Please design the packing that sets how far a clamp's shoe reaches. The clamp grips pipe from inside, and its pipes have bores from 491 to 497 mm.

Radii count from the pipe's axis. At full travel the plunger's seat stands at 222.8. The shoe measures 21.8 from the floor of its groove to its face, and 0.2 is lost in play. The packing lies between the two. It should bring the shoe just past the largest bore, in steps of 0.5 mm.

The seat is the end of a 31.9 mm round, cut to 24 across, with its edges chamfered by 0.5 to 0.8. The groove is 24.2 wide and 40 long, with 0.5 mm radii at its floor. An M12 screw passes through the middle of all three.

It carries up to 36.7 kN in plain compression, and crews swap it outdoors. Each clamp has 24, so 960 a year.

Thickness first: the largest bore needs a radius of 248.5. Seat, shoe and play give 222.8 + 21.8 - 0.2 = 244.4, so 4.1 mm is missing. The next step up is 4.5, which reaches 248.9. With 4.0 the shoe would fall short.

The plan follows the groove: 36 x 23.4 mm with 2 mm corners. That leaves 0.4 mm on each side, so it drops in by hand. But the radii at the floor take 0.5, and the hole's play lets the shim slide against one wall, where a square edge would ride on the radius and tilt it. So it has a 0.6 mm bevel all round on both faces, which clears the radii however it slides or turns. A square-edged shim 21 mm wide would clear them too, but only until it turned on its screw. The shim ends 2 mm inside the shoe at both ends. The hole is 13.5 for the M12 screw, which also keeps the shim in.

Inside the seat's chamfers and the shim's bevels about 463 mm2 bears, so 36.7 kN gives 79 MPa. Plain S235 stands that unhardened. I laser-cut it and grind the faces, because its thickness is its whole purpose, then mill the bevels. Other thicknesses use the same outline and bevels from 1.5 mm up. Thinner ones have no room for both bevels, and need an outline of their own.

The model, in CadQuery:

```python
"""Shoe shim. It lies on the plunger's seat at z = 0, and z points away from the pipe's axis."""

import cadquery as cq

CLEAR = {5: 5.5, 6: 6.6, 8: 9, 10: 11, 12: 13.5, 16: 17.5}
SHIM_T = 4.5
SHIM_BEVEL = 0.6  # clears the 0.5 radii at the floor of the shoe's groove
TONGUE_W = 24
SHOE_W = 40


def make_shoe_shim():
    return (
        cq.Workplane("XY")
        .box(SHOE_W - 4, TONGUE_W - 0.6, SHIM_T, centered=(True, True, False))
        .edges("|Z")
        .fillet(2)
        .faces("<Z or >Z")
        .edges()
        .chamfer(SHIM_BEVEL)
        .faces(">Z")
        .workplane(origin=(0, 0, 0))
        .hole(CLEAR[12])
    )


result = make_shoe_shim()
```
